Design the housing that holds a quadcopter's motor on the end of its arm and shelters the speed controller below. Take the rotor axis and the arm's centreline as datum. The motor stands on a disc 36.4 mm across and 4 mm thick, its top at z = 9.3, with four radial M2 threads at 45° to the arm and a notch 15 mm wide toward it, whose floor is 10 mm from the axis. The arm tube, 16 mm outside and 14 mm inside, ends 12 mm from the axis; a 6.5 mm tapping screw enters its underside 15.3 mm from the axis, its head at z = -12. From below come a 13 × 25 × 5 mm controller on 1 mm tape and a lid 36.4 mm across and 1.5 mm thick, held by two 2.2 mm tapping screws on a radius of 15.4 mm, opposite each other and at 45° to the arm. Supply leads from the tube mustn't touch a screw's point. Thrust is 9.6 N and torque 0.15 N m; 400 are made a year.

A cup with a side socket, inner columns and a wire guard would need side cores in a mould. Powder-printed PA12 makes it in one piece without tools.

The cup is 40 mm outside with a 1.6 mm wall, so the disc drops in with 0.2 mm all round. It is 28.5 mm tall, which takes disc, controller and lid. Four 6.4 mm columns carry the disc from below, and two of them take the lid's screws. Four radial screws hold the disc; 0.15 N m at 20 mm is only 7.5 N between them.

The tube is glued 12 mm deep into a sleeve that runs through the wall. The sleeve's top is narrowed to 14.4 mm, and the disc's notch fits over it and so finds its angle. A tongue 6 mm wide reaches into the tube above the tapping screw. The screw's point ends 1 mm below its top, away from the leads. The rim has a 1.2 mm slit over the arm.

The model, in CadQuery:

```python
"""Pod."""

import math
import cadquery as cq

MOTOR_RADIUS = 275
M2_CLEAR = 2.2
SOCKET_PLAY = 0.3  # of a tube or pin in a printed socket
PIVOT_RADIUS = 72
REACH = MOTOR_RADIUS - PIVOT_RADIUS
TUBE_D, TUBE_WALL = 16, 1
TUBE_START, ARM_TUBE_L = 22, 169
POD_D, POD_WALL, POD_BOTTOM, POD_TOP = 40, 1.6, -15.5, 13
POD_BORE = POD_D - 2 * POD_WALL
POD_STUB, POD_SLIT = 24, 1.2
POD_TUBE_END = TUBE_START + ARM_TUBE_L - REACH
POD_PIN_X, POD_PIN_Z = -15.3, -12
POD_GUARD_W, POD_GUARD_L, POD_GUARD_Z = 6, 7.5, -4.5
POD_COLUMN_R, POD_COVER_T = 15.4, 1.5
POD_SCREW_ANGLES = (45, 135, 225, 315)
POD_COVER_SCREWS = [(s * POD_COLUMN_R * math.sqrt(0.5), s * POD_COLUMN_R * math.sqrt(0.5)) for s in (1, -1)]
MOTOR_Z = 9.3
MOTOR_PLATE_T = 4
MOTOR_PLATE_NOTCH = (-10, 15)  # x, width: clocks the plate on the tube's sleeve


def polar(r, angle):
    return r * math.cos(math.radians(angle)), r * math.sin(math.radians(angle))


def make_pod():
    floor, plate_z = POD_BOTTOM + POD_COVER_T, MOTOR_Z - MOTOR_PLATE_T

    stub = (
        cq.Workplane("YZ", origin=(-POD_STUB, 0, 0))
        .circle((TUBE_D + 2.4) / 2)
        .extrude(POD_STUB - POD_BORE / 2 + 2)
    )
    pod = (
        cq.Workplane("XY", origin=(0, 0, POD_BOTTOM))
        .circle(POD_D / 2)
        .extrude(POD_TOP - POD_BOTTOM)
        .edges("%CIRCLE")
        .chamfer(0.4)
        .union(stub)
        .cut(cq.Workplane("XY", origin=(0, 0, POD_BOTTOM)).circle(POD_BORE / 2).extrude(POD_TOP - POD_BOTTOM))
        .faces(">Z")
        .edges(cq.selectors.RadiusNthSelector(0))
        .chamfer(0.4)
    )

    # the sleeve inside, narrowed for the motor plate
    r, shelf = TUBE_D / 2 + 1.8, plate_z - 0.2
    chord = math.sqrt(r**2 - shelf**2)
    notch = (MOTOR_PLATE_NOTCH[1] - 0.6) / 2
    sleeve = (
        cq.Workplane("YZ", origin=(POD_TUBE_END + 1.2, 0, 0))
        .moveTo(-chord, shelf)
        .threePointArc((0, -r), (chord, shelf))
        .lineTo(notch, shelf)
        .lineTo(notch, shelf + MOTOR_PLATE_T)
        .lineTo(-notch, shelf + MOTOR_PLATE_T)
        .lineTo(-notch, shelf)
        .close()
        .extrude(-POD_D / 2)
        .intersect(cq.Workplane("XY").circle(POD_D / 2 - 0.5).extrude(POD_D / 2, both=True))
    )
    pod = pod.union(sleeve)
    pod = pod.union(cq.Workplane("XY", origin=(POD_PIN_X, 0, POD_PIN_Z)).circle(3).extrude(-5 - POD_PIN_Z))

    # columns between cover and motor plate
    columns = (
        cq.Workplane("XY", origin=(0, 0, floor))
        .pushPoints([polar(POD_COLUMN_R, angle) for angle in POD_SCREW_ANGLES])
        .circle(3.2)
        .extrude(plate_z - floor)
    )
    pod = pod.union(columns)
    screw = cq.Workplane("YZ", origin=(0, 0, MOTOR_Z - MOTOR_PLATE_T / 2)).circle(M2_CLEAR / 2).extrude(POD_D)
    for angle in POD_SCREW_ANGLES:
        pod = pod.cut(screw.rotate((0, 0, 0), (0, 0, 1), angle))
    pod = pod.cut(
        cq.Workplane("XY", origin=(0, 0, floor)).pushPoints(POD_COVER_SCREWS).circle(1.7 / 2).extrude(7)
    )

    pod = (
        pod.cut(
            cq.Workplane("YZ", origin=(-POD_STUB, 0, 0))
            .circle((TUBE_D + SOCKET_PLAY) / 2)
            .extrude(POD_TUBE_END + POD_STUB)
        )
        .faces("<X")
        .edges(cq.selectors.RadiusNthSelector(0))
        .chamfer(0.3)
        .cut(
            cq.Workplane("YZ", origin=(POD_TUBE_END, 0, 0))
            .circle((TUBE_D - 3) / 2)
            .extrude(-8 - POD_TUBE_END)
        )
    )

    # a tongue inside the tube keeps the leads off the screw's point
    r, half = TUBE_D / 2 - TUBE_WALL - SOCKET_PLAY / 2, POD_GUARD_W / 2
    side_z = -math.sqrt(r**2 - half**2)
    tongue = (
        cq.Workplane("YZ", origin=(POD_TUBE_END + 1.2, 0, 0))
        .moveTo(-half, POD_GUARD_Z)
        .lineTo(half, POD_GUARD_Z)
        .lineTo(half, side_z)
        .threePointArc((0, -r), (-half, side_z))
        .close()
        .extrude(-POD_GUARD_L)
    )
    pod = pod.union(tongue)
    pod = pod.cut(cq.Workplane("XY", origin=(POD_PIN_X, 0, POD_PIN_Z)).circle(1.7 / 2).extrude(-POD_PIN_Z))

    # slit in the rim, over the arm
    slit = cq.Workplane("XY", origin=(-POD_D / 2, 0, MOTOR_Z)).rect(POD_D, POD_SLIT).extrude(POD_TOP - MOTOR_Z)
    return pod.cut(slit)


result = make_pod()
```
